- Purpose: holds the bearing that carries a robot's arm on the outside of its chest wall.
- Bearing: 30 x 42 x 7 mm, its inner face level with the wall's outer face (the datum).
- Wall: 3 mm aluminium with a 39 mm hole on the shoulder axis. It can be tapped.
- Through the bearing runs a hub with a collar 33 mm across, just outside the inner ring.
- The arm's bracket sweeps past 9 mm off the wall.
- The hub is already centred by the servo behind the wall, so the bearing must be able to settle to it at assembly.
- Load: 40 N of weight, and a tilting moment of up to 8.4 N m.
- Quantity: 4 a year.

Only 9 mm is free, so the ring is 8 high: 7 for the bearing and a 1 mm lip over its outer ring. The wall's smaller hole closes the other side, so no circlip is needed. The lip's bore is 39, which clears the collar by 3 mm all round.

It is turned from 6061 bar. Seat, bore and mounting face come from one chucking, so the bearing stands square to the wall. The seat is 41.99, a light press.

Four M2.5 screws on a 49 mm circle go into the wall. The moment turns with the arm, and loads a screw most when it tips the ring in line with two opposite ones, 49 apart. If the screws took the whole of it, one would then pull with 8.4 / 0.049 = 171 N. Their heads are sunk 3 mm, below the sweeping bracket. An outside diameter of 56 leaves 1.1 mm of metal on either side of each sink. The 2.7 mm holes let the ring shift by 0.1 mm before it is tightened.

The model, in OpenSCAD:

```openscad
// Bearing ring.

$fn = 192;

T = 3;  // depth of the sinks for the screw heads
CLEAR25 = 2.7;
HEAD25 = 4.8;
LEAD_IN = 0.4;
BEARING_OD = 42;
BEARING_B = 7;
RING_D = 56;
RING_H = 8;
RING_PCD = 49;
RING_SCREWS = 4;
RING_BORE = 39;
RING_SEAT_D = BEARING_OD - 0.01;  // M7 seat for the 6806 bearing
eps = 0.01;

function circle_points(d, count, start = 0) =
    [for (k = [0 : count - 1]) let (a = start + 360 * k / count) d / 2 * [cos(a), sin(a)]];

RING_POINTS = circle_points(RING_PCD, RING_SCREWS, 45);

module holes(points, d, z, depth) {
    for (p = points)
        translate([p.x, p.y, z - depth])
            cylinder(d = d, h = depth + eps);
}

module ring() {
    difference() {
        rotate_extrude()
            polygon([
                [RING_SEAT_D / 2 + LEAD_IN, 0],
                [RING_D / 2, 0],
                [RING_D / 2, RING_H - LEAD_IN],
                [RING_D / 2 - LEAD_IN, RING_H],
                [RING_BORE / 2, RING_H],
                [RING_BORE / 2, BEARING_B],
                [RING_SEAT_D / 2, BEARING_B],
                [RING_SEAT_D / 2, LEAD_IN]
            ]);
        holes(RING_POINTS, CLEAR25, RING_H, RING_H + eps);
        holes(RING_POINTS, HEAD25, RING_H, T);
    }
}

ring();
```
